- Closes the gap on top of a drone between a frame beam and the electronics canopy, and holds the canopy's back edge down.
- Datum: the beam's top face, on its centre line; y toward the canopy, x sideways from the middle.
- Beam: 25 mm wide, with M4 threads at x ±92, y 0.
- Corner plates, 3 mm thick, lie on the beam outside x ±120, and ahead of it outside x ±174.
- Canopy: its back wall stands at y 47.6. A tongue on it reaches back to y 43.5 over x ±160, its top 0.2 mm under the datum. The canopy slides out forward.
- Allow 50 N of lift on the tongue.
- Rain and fertiliser dust fall on it.
- 400 a year.

The canopy's tongue ends flush with the beam's top, so a flat plate screwed to the beam is already at the right height to hook it. No bend is needed. It is cut by laser from 2 mm 5052-H32 and anodised.

The front edge stops at y 47, just short of the canopy's wall, and so overlaps the tongue by 3.5 mm. That is enough to hold it, and short enough for the canopy to come free with a small pull forward.

Ahead of the beam the plate is 346 mm wide and covers the gap to within 1 mm of the corner plates. Over the beam it narrows to 238 mm to lie between them.

Lift of 50 N acts 45 mm from the screws, or 2.3 N m. The sheet is held only at its two screws, so count about 30 mm of its width at each, less the 4.5 mm hole. Half the moment on each makes about 66 MPa. 5052-H32 yields at about 160 MPa, so two screws and 2 mm suffice.

CAD program (build123d, mm):

```python
"""Bay sill. It roofs the bay between the cross beam and the canopy.

z = 0 is the beam's top face. The beam's centre line lies at y = -132.5, and the canopy is toward -y.
"""

from typing import NamedTuple
from build123d import *

BEAM_W = 25
CROSS_Y = 132.5
SHEET_T = 2
BLOCK_IN = 174
PLATE_IN = 120
SILL_SCREW_X = 92
SILL_Y = -179.5
Z = Vector(0, 0, 1)
BOTH = (1, -1)
CLEAR = {3: 3.4, 4: 4.5, 5: 5.5, 6: 6.6, 8: 8.2}


class Bore(NamedTuple):
    """A drilled hole; tap is its thread's size, sink the diameter of its countersink."""
    at: Vector
    along: Vector
    d: float
    depth: float
    tap: float = 0
    tap_depth: float = 0
    sink: float = 0


def clear(at, along, size, depth):
    return Bore(Vector(at), Vector(along), CLEAR[size], depth)


def rod(at, along, d, length):
    return Solid.make_cylinder(d / 2, length, Plane(origin=Vector(at), z_dir=Vector(along)))


def cut(*tools):
    add(list(tools), mode=Mode.SUBTRACT)


def drill(holes):
    cut(*[rod(h.at - h.along * 0.3, h.along, h.d, h.depth + 0.3) for h in holes])
    if any(h.tap for h in holes):
        cut(*[rod(h.at - h.along * 0.3, h.along, h.tap, h.tap_depth + 0.3) for h in holes if h.tap])
    if any(h.sink for h in holes):
        cut(*[Solid.make_cone(h.sink / 2 + 0.3, 0, h.sink / 2 + 0.3, Plane(origin=h.at - h.along * 0.3, z_dir=h.along)) for h in holes if h.sink])


def outline(points, radius=0, plane=Plane.XY):
    """A polygon on a plane; radius rounds all corners, or each by its own value."""
    area = sum(a[0] * b[1] - a[1] * b[0] for a, b in zip(points, [*points[1:], points[0]]))
    face = Face(Wire.make_polygon([Vector(*p) for p in (points if area > 0 else points[::-1])]))
    for point, r in zip(points, radius if isinstance(radius, (list, tuple)) else [radius] * len(points)):
        if r:
            face = face.fillet_2d(r, [min(face.vertices(), key=lambda v: (Vector(v) - Vector(*point)).length)])
    return plane * face


def mirrored(half):
    """An outline from its half at +x."""
    return [*half, *[(-x, y) for x, y in reversed(half)]]


CROSS_IN, CROSS_OUT = CROSS_Y - BEAM_W / 2, CROSS_Y + BEAM_W / 2
SILL_SCREWS = [(s * SILL_SCREW_X, -CROSS_Y) for s in BOTH]

with BuildPart() as sill:
    extrude(outline(mirrored([(BLOCK_IN - 1, SILL_Y), (BLOCK_IN - 1, -CROSS_OUT - 1), (PLATE_IN - 1, -CROSS_OUT - 1), (PLATE_IN - 1, -CROSS_IN - 2)]), 2), SHEET_T)
    drill([clear((x, y, 0), Z, 4, SHEET_T) for x, y in SILL_SCREWS])

result = sill.part
```
